Two cylindrical lithium cells lie side by side in a flat battery module. One of these parts at each end holds the pair together and carries it on the circuit board. Eight per module make 400,000 a year.

Datum: the midpoint between the cell axes, in mm.
- Cells: 26 to 26.5 in diameter, 65 to 65.7 long, axes 14.5 each side.
- Board: top 16 below, 55 wide. A 2.2 screw comes up through it on the centre line and reaches 4.9 above it.
- Housing: floor 19.8 below, roof 15.8 above, sides 30 away, with a radius of 0.5 between floor and sides.
- A contact strip is welded to each cell end. Its round dimple, 9.4 at the base and 1.2 deep, must be centred on the cell and reach it past this part.
- The cells are fixed with silicone. Any plastic V-0.

With 400,000 a year and two identical ends per pair, one moulding has to serve both. It is PC-ABS V0, 8 mm deep, with two drafted bores of 26.6 mm that take the thickest cell and leave a film of silicone round the others. The walls are 1.3 mm at the outer face, and the draft thins them to 1.0 mm at the open end.

A 0.9 mm lip stops the cells. It is 0.3 mm thinner than the dimple is deep, so the contact strip reaches a cell that rests on the lip first. But cells can differ by 0.7 mm in length, and in an unsorted pair the strip can miss the shorter one by 0.4 mm. So each of the 400,000 cells a year is measured and sorted into one of four length classes, and both cells of a pair come from the same class. They then differ by less than 0.2 mm, and the dimple reaches the shorter one with 0.1 mm to spare. Its 9.8 mm eye centres the dimple within about 0.5 mm. Twelve small gaps per cell open the lip near the rim.

Three feet stand on the board, and the middle one has a 1.8 mm pilot, 5.7 mm deep, for the screw. Outside the board two thin legs go down to the housing's floor, so the cells' weight does not hang on the board. Square outer corners would run 0.1 mm into the radius at the floor's edge, so they have a 0.5 mm chamfer over the whole depth of the leg. Crowns end 0.2 mm under the roof. The middle boss is cored out, and the crotches between the rings are rounded.

The model, in CadQuery:

```python
"""Holder. The outer face lies in z = 0, the cells' axes in y = 0; the cells come from +z."""

import math
import cadquery as cq

HEIGHT = 40
DECK, INNER = 2.2, 60.1  # floor and roof; the room between the sides there
DRAFT = 1
PLAY = 0.2
CELL_PITCH = 29
CELL_Z = 22
CELL_BORE = 26.6
CELLS = [(side * CELL_PITCH / 2, 0) for side in (-1, 1)]
HOLDER_DEPTH, HOLDER_WALL, HOLDER_LIP, HOLDER_EYE = 8, 1.3, 0.9, 9.8  # the eye centres the link's dimple
HOLDER_BOSS, HOLDER_PILOT, BOSS_CORE_D, BOSS_CORE_Y = 4.8, 5.7, 3.2, -7.6
SPOKES = 12
SPOKE_GAP = 2.4
SPOKE_L = 2.8
BOARD_Z = 4.4
BOARD_T = 1.6
BOARD_TOP = BOARD_Z + BOARD_T
SMALL_PILOT = 1.8

bore = CELL_BORE / 2
CROTCH = 0.6
LEG_X = (INNER - 2 * PLAY - HOLDER_WALL) / 2
LEG_L = CELL_Z - DECK
LEG_CHAMFER = 0.5  # clears the radius at the floor's edge


def outline(z):
    """The drafted outline at height z, with the inner part of the legs."""
    inset = z * math.tan(math.radians(DRAFT))
    cx = CELL_PITCH / 2
    cell = cq.Vector(cx, 0)
    half = HOLDER_BOSS / 2
    side = half - inset
    foot = BOARD_TOP - CELL_Z + inset  # feet on the board
    crown = HEIGHT - DECK - PLAY - CELL_Z - inset  # crowns under the roof
    leg = LEG_X - HOLDER_WALL / 2  # legs on the shell's floor

    def crotch(x, sign):
        reach = bore + HOLDER_WALL + CROTCH
        return cq.Vector(x, sign * math.sqrt(reach**2 - (x - cx) ** 2))

    def on_ring(p):
        return cell + (p - cell).normalized() * (bore + HOLDER_WALL - inset)

    boss_c = crotch(half + CROTCH, -1)
    foot_l, foot_r = crotch(cx - half - CROTCH, -1), crotch(cx + half + CROTCH, -1)
    leg_c = crotch(leg - CROTCH, -1)
    crown_l, crown_r = crotch(cx - half - CROTCH, 1), crotch(cx + half + CROTCH, 1)
    middle = crotch(0, 1)
    inside_leg = cq.Vector(LEG_X, -1)

    # points of the right half, each with the centre of the arc that leads to it
    right = [
        (cq.Vector(side, foot), None),
        (cq.Vector(side, boss_c.y), None),
        (on_ring(boss_c), boss_c),
        (on_ring(foot_l), cell),
        (cq.Vector(cx - side, foot_l.y), foot_l),
        (cq.Vector(cx - side, foot), None),
        (cq.Vector(cx + side, foot), None),
        (cq.Vector(cx + side, foot_r.y), None),
        (on_ring(foot_r), foot_r),
        (on_ring(leg_c), cell),
        (cq.Vector(leg + inset, leg_c.y), leg_c),
        (cq.Vector(leg + inset, inset - LEG_L), None),
        (cq.Vector(LEG_X, inset - LEG_L), None),
        (inside_leg, None),
        (on_ring(inside_leg), None),
        (on_ring(crown_r), cell),
        (cq.Vector(cx + side, crown_r.y), crown_r),
        (cq.Vector(cx + side, crown), None),
        (cq.Vector(cx - side, crown), None),
        (cq.Vector(cx - side, crown_l.y), None),
        (on_ring(crown_l), crown_l),
        (on_ring(middle), cell),
    ]

    def flip(p):
        return None if p is None else cq.Vector(-p.x, p.y)

    left = [(flip(right[-1][0]), middle)]
    for k in range(len(right) - 1, 0, -1):
        left.append((flip(right[k - 1][0]), flip(right[k][1])))

    start = right[0][0]
    wire = cq.Workplane("XY", origin=(0, 0, z)).moveTo(start.x, start.y)
    last = start
    for point, centre in right[1:] + left:
        if centre is None:
            wire = wire.lineTo(point.x, point.y)
        else:
            way = ((last - centre) + (point - centre)).normalized()
            mid = centre + way * (last - centre).Length
            wire = wire.threePointArc((mid.x, mid.y), (point.x, point.y))
        last = point
    return wire.close().val()


holder = cq.Workplane(obj=cq.Solid.makeLoft([outline(0), outline(HOLDER_DEPTH)], True))

# outer part of the legs
leg_w = HOLDER_WALL - 0.1
for sign in (-1, 1):
    holder = holder.union(
        cq.Workplane("XY", origin=(sign * (LEG_X + 0.05), -LEG_L / 2, 0))
        .rect(leg_w, LEG_L)
        .extrude(HOLDER_DEPTH, taper=DRAFT)
        .edges(cq.NearestToPointSelector((sign * (LEG_X + HOLDER_WALL / 2), -LEG_L, HOLDER_DEPTH / 2)))
        .chamfer(LEG_CHAMFER)
    )

for x, y in CELLS:
    holder = holder.cut(
        cq.Workplane("XY", origin=(x, y, HOLDER_LIP)).circle(bore).extrude(HOLDER_DEPTH, taper=-DRAFT)
    )

# the boss is cored out
holder = holder.cut(
    cq.Workplane("XY", origin=(0, BOSS_CORE_Y, 0)).circle(BOSS_CORE_D / 2).extrude(HOLDER_DEPTH, taper=-DRAFT)
)

# eyes for the welds, and gaps between the spokes
for x, y in CELLS:
    plane = cq.Workplane("XY", origin=(x, y, 0))
    holder = holder.cut(plane.circle(HOLDER_EYE / 2).extrude(HOLDER_LIP))
    holder = holder.cut(
        cq.Workplane("XY", origin=(x, y, 0))
        .polarArray(bore - 0.1 - SPOKE_L / 2, 180 / SPOKES, 360, SPOKES)
        .rect(SPOKE_L, SPOKE_GAP)
        .extrude(HOLDER_LIP)
    )

holder = holder.cut(
    cq.Workplane("XZ", origin=(0, BOARD_TOP - CELL_Z, HOLDER_DEPTH / 2))
    .circle(SMALL_PILOT / 2)
    .extrude(-HOLDER_PILOT)
)

result = holder
```
